A changeover contact strikes one fixed contact above it and another below. This part is its conducting body: it joins two silver facings through the spring leaf between them.

The leaf is 0.2 mm thick, with a 1.8 mm hole, and about 5 mm wide there. Each facing is 3.6 mm across and 0.35 mm thick at its centre, and must be backed over its whole area. The two fixed contacts' faces are 2.3 mm apart. With the moving contact lying on one of them, 0.5 to 0.7 mm of air must stay open to the other.

It carries 10 A and must never work loose, however often it strikes. The leaf must not be bent or softened when the part is fitted. 1,500,000 a year.

The air gap fixes the thickness. From 2.3 mm take the leaf's 0.2, two facings of 0.35 and about 0.6 of gap: 0.8 mm remains, so each side gets a head 0.4 mm thick.

Both heads are 3.6 mm across, to back the silver fully. They also clamp the leaf over a wide ring, so that it can't rock in its hole.

Copper carries the current well: the 1.8 mm shank has 2.5 mm², or 4 A/mm². It is also soft enough to close cold, without heat that would soften the spring.

It starts as a rivet headed from wire. The second head is formed in a die under the leaf, which keeps it as round and flat as the first. Between the heads the shank is only as long as the leaf is thick, 0.2 mm.

The part in OpenSCAD (millimetres):

```openscad
// Moving contact.

$fn = 96;

LEAF_T = 0.2;
CONTACT_D = 3.6;
SHANK_D = 1.8;
MOVING_HEAD = 0.4;
shank = SHANK_D;
grip = LEAF_T;
head = CONTACT_D;
head_h = MOVING_HEAD;
upset = CONTACT_D;
upset_h = MOVING_HEAD;

rotate_extrude()
    polygon([
        [0, -grip - upset_h],
        [upset / 2, -grip - upset_h],
        [upset / 2, -grip],
        [shank / 2, -grip],
        [shank / 2, 0],
        [head / 2, 0],
        [head / 2, head_h],
        [0, head_h]
    ]);
```
